- Front half of a handheld transmitter's case. Positions x/y in mm from the middle between the two feet, at their undersides, 3 below the case's lower edge; z from the joint, toward the pilot.
- Rear half: screws ±75.5/66 and ±75.5/118 from the front, ±75/19 and ±14/150 from behind.
- Stick units ±49.3/93: 44 round, screws ±17/±21 off centre, seats at z 9.
- Circuit board, face at z 4.6: screws ±61/42.5, ±40/14.6, ±13/67, ±10/113.
- M6 bushes: ±65/133.5, 52/133.5, −50/135. M4 strap stud: 0/107.
- Window 62 × 36.5 × 1: 0/28.5.
- Trim keys 12 × 4.4: ±18/93 upright, ±49.3/59.5 level.
- Key caps each side within x 42–60, y 17–40, and x 33–47, y 18–32.
- Power slider 9 × 12: 0/76, travel 4 up.
- Antenna neck: hexagon, 9.2 across flats, along y from 148 to 168.
- Hangs by the stud: 640 g. Gets dropped.
- 5,000 yearly.

The sticks, the keys and the switches on the face are located by this one piece, so one moulding replaces a stack of brackets. ABS suits it: tough when dropped, and it takes tapping screws. The outer walls are 2 thick with 1° of draft outside. The raised parts of the face are hollowed from behind to between 1.5 and 2.7, thinnest under the nicks in the rings round the sticks, and to 1.2 under the fine grooves beside the strap eye. Solid, the spine would be 3.5 thick, the rings round the sticks 4.3, the arrow 4.2 with about 6 along its lower edge, and the flanks of the tower about 6, and they would leave sink marks on the face. Lands stay solid where bosses stand and under the strap stud's nut. The eye's foot, 14 across, hides the mark at the stud; over the bosses, and on the rim round the keys, which stays 3 thick, faint marks may show.

Bosses grow from the inside of the face to each neighbour's seat: z 9 for the stick units, 4.6 for the board. All those parts load from behind before the case closes.

The stick openings are 44.6 across, 0.3 clear all round. Keys and trims have the same 0.3, so they move freely without showing a wide gap. The window drops into a recess 1 deep, flush with the panel, on a ledge about 2 wide for adhesive.

The antenna's hexagonal neck can't turn in its seat. Between the two upper rear screws a rib is shaped 0.04 tight on it, and those screws draw it down.

The gate is on the joint face of one foot, out of sight. The other foot is relieved by 0.6 for the rear shell's gate scar.

The part in CadQuery (millimetres):

```python
"""Front shell."""

from math import cos, radians, sin, tan
import cadquery as cq

DRAFT = 0.6
PILOT = 1.7
BOSS = 4.4  # across the boss of a 2.2 tapping screw
PCB_T = 1.6
SHELL_WALL = 2
SHELL_DRAFT = 1
FACE_Z = 15
PLATE_FACE_Z = 17
SPINE_Z = 18.5
PANEL_Z = 18
TOWER_Z = 21.5
REAR_Z = -22
FOOT_X, FOOT, GATE_RELIEF = 62.5, (10, 4), (2.8, 0.6)  # each shell is gated on the joint face of one foot, where the other is relieved for the scar
SHOULDER = [(80, 140), (68, 144.5)]
SHELL_OUTLINE = [(86, 3, 19), (86, 118, 40), (84, 134, 12), (*SHOULDER[0], 5), (*SHOULDER[1], 14), (20, 150.5, 60)]
FACEPLATE = [(81, 53.5, 3), (81, 124.5, 3)]
BEZEL = [(74, 6.5, 12), (77.5, 49, 11), (30, 53.5, 100)]
KEY_PANEL = [(67, 9, 7), (69.5, 45, 9), (30, 48.5, 100)]
TOWER, TOWER_FACE = [(6, 116.5, 12), (18, 120, 12), (28.5, 129, 3.5), (25, 160, 3.5)], [(5, 118.5, 9), (15.5, 122, 4), (17.5, 129, 3), (17, 158, 3)]
ARROW = [(13, 52.5), (24.5, 67.5), (-24.5, 67.5), (-13, 52.5)]
TOGGLE_PANEL = [(31, 126.5, 1), (79.5, 126.5, 1), (78.5, 135, 6), (67, 140.5, 10), (33, 144.5, 1)]
GIMBAL_AT = (49.3, 93)
WELL_R = 22.3
RING_R = 27.5
GIMBAL_FLANGE = (7, 9)
GIMBAL_HOLES = (17, 21)
FACE_SCREWS = [(75.5, 118), (75.5, 66)]
REAR_SCREWS = [(75, 19, REAR_Z, FACE_Z), (14, 150, REAR_Z - 2, TOWER_Z - 1)]  # x, y, and the outer faces that each pair of bosses stands on
TOGGLES = [(-65, 133.5), (65, 133.5), (52, 133.5)]
KNOB_AT = (-50, 135)
BUSH_D = 6
TRIMS = [(18, 93, 90), (49.3, 59.5, 0)]
TRIM = (12, 4.4)
TRIM_RECESS = (25, 6.6, 0.4)
PALM_RIBS, RING_NICKS, SCREW_RECESS = (79.5, range(15, 38, 2)), (-10, -5, 0, 5, 10), (7.6, 0.8)
POWER_SWITCH_Y = 76
EYE_Y = 107
EYE_STUD = (4, 8)
WINDOW, WINDOW_Y = (62, 36.5, 1), 28.5
BIG_KEY = [(48, 17.5, 1.5), (58.5, 18.5, 5), (60, 31, 9), (51.5, 39.5, 3), (42.5, 32.5, 1.5), (46.5, 26, 10)]
SMALL_KEY = [(33.5, 23, 1.5), (37, 19, 3), (46.2, 18, 1), (44, 26, 10), (40.5, 32, 1)]
HANDSET_PCB_Z = 3
HANDSET_PCB_TOP = HANDSET_PCB_Z + PCB_T
HANDSET_PCB_HOLES = [(61, 42.5), (40, 14.6), (13, 67), (10, 113)]
CONE_Y = (160, 168)
NECK_FLATS = 9.2
MAST_RIB_Y = 150
MAST_PINCH = 0.04


def both(half):
    """An outline from its right half."""
    return [*half, *[(-x, *rest) for x, *rest in reversed(half) if x]]


def pairs(places):
    """Each place on the left and on the right side."""
    return [(side * x, *rest) for x, *rest in places for side in (1, -1)]


def flipped(corners):
    return [(-x, *rest) for x, *rest in reversed(corners)]


def oblong(w, h, r=0, x=0, y=0):
    return [(x + i * w / 2, y + j * h / 2, r) for i, j in ((1, -1), (1, 1), (-1, 1), (-1, -1))]


def legs(corners):
    """For each corner (x, y, radius): its point, the unit vectors that come in and go out, and its radius."""
    points = [cq.Vector(*c[:2]) for c in corners]
    return [(p, (p - points[k - 1]).normalized(), (points[(k + 1) % len(points)] - p).normalized(), (*corners[k], 0)[2]) for k, p in enumerate(points)]


def grown(corners, by):
    """The outline moved outward, with its corner radii."""
    hand = 1 if sum(a.cross(b).z for _, a, b, _ in legs(corners)) > 0 else -1
    moved = []
    for p, a, b, r in legs(corners):
        q = p + cq.Vector(a.y + b.y, -a.x - b.x) * (hand * by / (1 + a.dot(b)))
        moved.append((q.x, q.y, r and max(r + (by if a.cross(b).z * hand > 0 else -by), 0.2)))
    return moved


def outline(corners, origin=(0, 0, 0), plane="XY"):
    """A wire of straight lines with rounded corners."""
    spans = []
    for p, a, b, r in legs(corners):
        turn = a.getAngle(b)
        back = r * tan(turn / 2)
        spans.append((p - a * back, p + (b - a).normalized() * (r / cos(turn / 2) - r) if back > 1e-6 else None, p + b * back))
    wire = cq.Workplane(plane, origin=origin).moveTo(spans[0][0].x, spans[0][0].y)
    for k, (start, middle, end) in enumerate(spans):
        if k:
            wire = wire.lineTo(start.x, start.y)
        if middle is not None:
            wire = wire.threePointArc((middle.x, middle.y), (end.x, end.y))
    return wire.close()


def ruled(first, start, last, end):
    """A body with straight flanks from one outline to another."""
    wires = [outline(first, (0, 0, start)).val(), outline(last, (0, 0, end)).val()]
    return cq.Workplane(obj=cq.Solid.makeLoft(wires, True))


def prism(corners, start, end, draft=0):
    """Extrudes an outline from start to end; it narrows toward the end by the draft."""
    if not draft:
        return outline(corners, (0, 0, start)).extrude(end - start)
    return ruled(corners, start, grown(corners, -abs(end - start) * tan(radians(draft))), end)


def prisms(outlines, start, end, draft=0):
    """Extrudes several outlines at once."""
    bodies = cq.Workplane("XY")
    for corners in outlines:
        bodies.add(prism(corners, start, end, draft))
    return bodies


def mound(corners, start, end, edge, draft=SHELL_DRAFT):
    """A drafted body whose far edge is rounded."""
    return prism(corners, start, end, draft).edges(">Z").fillet(edge)


def turned(profile, places):
    """Revolves a profile of (radius, height) about the upright axis at each place."""
    bodies = cq.Workplane("XY")
    for x, y in places:
        bodies.add(outline(profile, (x, y, 0), "XZ").revolve(360, (0, 0), (0, 1)))
    return bodies


def rod(d, start, end, places, draft=0):
    """Round pins along z; they narrow toward the end by the draft."""
    length, way = abs(end - start), (0, 0, 1 if end > start else -1)
    if draft:
        pins = [cq.Solid.makeCone(d / 2, d / 2 - length * tan(radians(draft)), length, cq.Vector(x, y, start), cq.Vector(*way)) for x, y in places]
    else:
        pins = [cq.Solid.makeCylinder(d / 2, length, cq.Vector(x, y, start), cq.Vector(*way)) for x, y in places]
    return cq.Workplane("XY").newObject(pins)


def gimbal_holes():
    return [(x + i * GIMBAL_HOLES[0], y + j * GIMBAL_HOLES[1]) for x, y in pairs([GIMBAL_AT]) for i in (1, -1) for j in (1, -1)]


def neck(flats, start, end):
    """The mast's neck is a hexagon, so that it can't turn."""
    return cq.Workplane("XZ", origin=(0, start, 0)).polygon(6, flats / cos(radians(30))).extrude(start - end)


def mast_cone():
    """The half of the antenna's foot that the shell carries, and the room in it."""
    low, high = CONE_Y
    cone = outline([(0, low - 1), (14.5, low - 1), (14.5, low), (11, low + 5.5, 8), (7.5, high), (0, high)]).revolve(180, (0, 0), (0, -1))
    room = (
        outline([(0, low - 4), (12.3, low - 4), (12.3, low - 0.5), (9, low + 4.6), (6.6, high - SHELL_WALL), (0, high - SHELL_WALL)])
        .revolve(360, (0, 0), (0, 1))
        .union(neck(NECK_FLATS + 0.1, low, high + 1))
    )
    return cone, room


def placed(corners, x, y, angle):
    """An outline turned and carried to a place in its plane."""
    c, s = cos(radians(angle)), sin(radians(angle))
    return [(x + c * u - s * v, y + s * u + c * v, *rest) for u, v, *rest in corners]


def face_hollows(inner):
    """Room behind the raised parts of the face, so that they don't sink; lands stay for the bosses and for the strap stud's nut"""
    return (
        ruled(both([(12.3, 55), (22, 66)]), inner - 0.5, both([(9.9, 55), (15.5, 64.2)]), SPINE_Z + 0.7 - SHELL_WALL)  # the arrow
        .union(prism(both([(11.4, 53.2), (13.4, 56.2)]), FACE_Z - SHELL_WALL - 0.5, inner - 0.2, DRAFT))  # the arrow's lower edge
        .union(prism(both([(7.7, 98), (7.7, 68.5), (9.5, 68.5), (12, 74), (12.5, 108), (18, 120)]), inner - 0.5, SPINE_Z - SHELL_WALL, DRAFT))  # the spine, clear of the power slider
        .union(turned([(24.3, inner - 0.5), (25.5, inner - 0.5), (25.4, PLATE_FACE_Z), (24.4, PLATE_FACE_Z)], pairs([GIMBAL_AT])))  # the rings round the sticks
        .cut(rod(6, PLATE_FACE_Z + 1, inner - 1, gimbal_holes() + pairs(HANDSET_PCB_HOLES), DRAFT))
        .cut(rod(12, PLATE_FACE_Z + 1, inner - 1, [(0, EYE_Y)], DRAFT))
    )


wall, body, inner = SHELL_WALL, both(SHELL_OUTLINE), PLATE_FACE_Z - SHELL_WALL
cone, cone_room = mast_cone()
wells = pairs([GIMBAL_AT])
trim_places = pairs(TRIMS)

shell = (
    mound(body, 0, FACE_Z, 3.5)
    .union(prism(both(FACEPLATE), FACE_Z - 1, PLATE_FACE_Z, 12))
    .union(prism(both(BEZEL), FACE_Z - 2, PANEL_Z + 1, 14))
    .cut(prism(both(KEY_PANEL), PANEL_Z + 1, PANEL_Z, 25))
    .union(prism(both([(6, 62.5, 5), (14, 69, 12), (14.5, 108, 20), (21, 122)]), PLATE_FACE_Z - 0.5, SPINE_Z, 30))  # the spine
    .union(prism(grown(ARROW, 0.05), FACE_Z - 1, PLATE_FACE_Z - 0.3, SHELL_DRAFT))
    .union(ruled(ARROW, PLATE_FACE_Z - 0.3, both([(10.5, 54.5), (17, 65)]), SPINE_Z + 0.7))  # the arrow below it
    .union(prism(both(TOWER), 0, PLATE_FACE_Z + 0.5, SHELL_DRAFT))
    .union(ruled(grown(both(TOWER), -(PLATE_FACE_Z + 0.5) * tan(radians(SHELL_DRAFT))), PLATE_FACE_Z + 0.5, both(TOWER_FACE), TOWER_Z))
    .union(cone)
    .union(prisms([oblong(*FOOT, 1, x, FOOT[1] / 2) for x in (FOOT_X, -FOOT_X)], 0, FACE_Z, DRAFT))
    .union(turned([(0, PLATE_FACE_Z - 0.5), (RING_R, PLATE_FACE_Z - 0.5), (RING_R - 1.6, PLATE_FACE_Z + 2.3, 1), (0, PLATE_FACE_Z + 2.3)], wells))
)

# the inside
shell = (
    shell.cut(mound(grown(body, -wall), 0, FACE_Z - wall, 1.5))
    .cut(prism(grown(both(FACEPLATE), -wall), FACE_Z - 3, inner, 3))
    .cut(prism(grown(both(BEZEL), -wall - 0.5), FACE_Z - 3, PANEL_Z - wall, 3))
    .cut(prism(grown(both(TOWER), -wall), 0, inner + 1, SHELL_DRAFT))
    .cut(ruled(grown(both(TOWER), -wall - 0.4), inner + 0.8, grown(both(TOWER_FACE), -1), TOWER_Z - wall - 0.5))  # follows the tower's flanks
    .cut(face_hollows(inner))
    .cut(cone_room)
    .union(rod(BOSS + 0.2, inner + 0.5, GIMBAL_FLANGE[1], gimbal_holes(), DRAFT))
    .cut(rod(PILOT + 0.05, GIMBAL_FLANGE[1], inner, gimbal_holes(), DRAFT))
    .union(rod(BOSS + 0.4, inner + 1.4, HANDSET_PCB_TOP, pairs(HANDSET_PCB_HOLES), DRAFT))
    .cut(rod(PILOT + 0.1, HANDSET_PCB_TOP, inner, pairs(HANDSET_PCB_HOLES), 0.8))
    .union(rod(6.6, inner + 0.5, 0, pairs(FACE_SCREWS), DRAFT))
    .cut(rod(3.6, PLATE_FACE_Z, 0, pairs(FACE_SCREWS), DRAFT))
    # the rib between the tower's two screws, which draw its seat tight on the mast's spigot
    .union(prism(oblong(2 * REAR_SCREWS[1][0] - 4, 1.7, y=MAST_RIB_Y), TOWER_Z - wall, 0, DRAFT))
    .cut(neck(NECK_FLATS - 2 * MAST_PINCH, MAST_RIB_Y - 2, MAST_RIB_Y + 2))
    # room in the foot for the scar of the other shell's gate
    .cut(prism(oblong(FOOT[0] + 2, 2 * GATE_RELIEF[0], 0, -FOOT_X), 0, GATE_RELIEF[1], 10))
)
for x, y, _, face in pairs(REAR_SCREWS):
    shell = shell.union(rod(6, face - 1, 0, [(x, y)], DRAFT)).cut(rod(2.5, 0, face - wall, [(x, y)], 0.8))

# openings and recesses
shell = (
    shell.cut(turned([(0, inner - 1), (WELL_R, inner - 1), (WELL_R, inner + 1.5), (WELL_R + 1.7, PLATE_FACE_Z + 3), (0, PLATE_FACE_Z + 3)], wells))
    .cut(prisms([TOGGLE_PANEL, flipped(TOGGLE_PANEL)], FACE_Z - 0.4, FACE_Z + 1))
    .cut(rod(BUSH_D + 0.2, 10, FACE_Z, [*TOGGLES, KNOB_AT]))
    .cut(prisms([placed(oblong(*TRIM_RECESS[:2], 0.8), *place) for place in trim_places], PLATE_FACE_Z - TRIM_RECESS[2], PLATE_FACE_Z))
    .cut(prisms([placed(oblong(0.8, 4, 0, x), *place) for place in trim_places for x, _ in pairs([(8 + 1.6 * k, 0) for k in range(3)])], PLATE_FACE_Z - TRIM_RECESS[2] - 0.3, PLATE_FACE_Z))
    .cut(prisms([placed(grown(oblong(*TRIM, 0.6), 0.3), *place) for place in trim_places], inner - 1, SPINE_Z + 1))
    .cut(prisms([placed(oblong(3.4, 0.9, 0, RING_R - 1.4), x, y, corner + nick) for x, y in wells for corner in range(45, 360, 90) for nick in RING_NICKS], PLATE_FACE_Z + 1.5, TOWER_Z))
    .cut(prisms([oblong(5, 1, 0, x, y) for x, y in pairs([(PALM_RIBS[0], y) for y in PALM_RIBS[1]])], FACE_Z - 0.5, FACE_Z + 1))
    .cut(rod(SCREW_RECESS[0], PLATE_FACE_Z, PLATE_FACE_Z - SCREW_RECESS[1], pairs(FACE_SCREWS), 5))
    .cut(prisms([grown(key, 0.3) for key in (BIG_KEY, SMALL_KEY, flipped(BIG_KEY), flipped(SMALL_KEY))], inner, PANEL_Z))
    .cut(prism(oblong(WINDOW[0] + 0.6, WINDOW[1] + 0.6, 1, y=WINDOW_Y), PANEL_Z - WINDOW[2], PANEL_Z + 2))
    .cut(prism(oblong(WINDOW[0] - 4, WINDOW[1] - 4, 1, y=WINDOW_Y), inner, PANEL_Z))
    .cut(prism(oblong(11.4, 29, 1.2, y=POWER_SWITCH_Y + 5.5), PLATE_FACE_Z, TOWER_Z))
    .cut(prism(oblong(9.4, 17, 0.8, y=POWER_SWITCH_Y + 2.3), inner - 1, PLATE_FACE_Z))
    .cut(prism(oblong(32, 14, 2, y=148), TOWER_Z - 0.8, TOWER_Z + 1))  # name plate
    .cut(cq.Workplane("XY", origin=(0, 131, TOWER_Z)).ellipse(14.5, 5.5).extrude(-0.6))  # the buzzer's oval
    .cut(prisms([oblong(13, 1.6, 0.7, y=y) for y in (129, 133)], inner, TOWER_Z))
    .cut(prisms([oblong(5, 1.4, 0.5, x, y) for x, y in pairs([(10.3, EYE_Y + 3.2 * k) for k in (-1.5, -0.5, 0.5, 1.5)])], SPINE_Z - 0.8, SPINE_Z + 1))  # grooves beside the strap eye
    .cut(rod(EYE_STUD[0] + 0.3, inner, SPINE_Z, [(0, EYE_Y)]))
)

result = shell
```
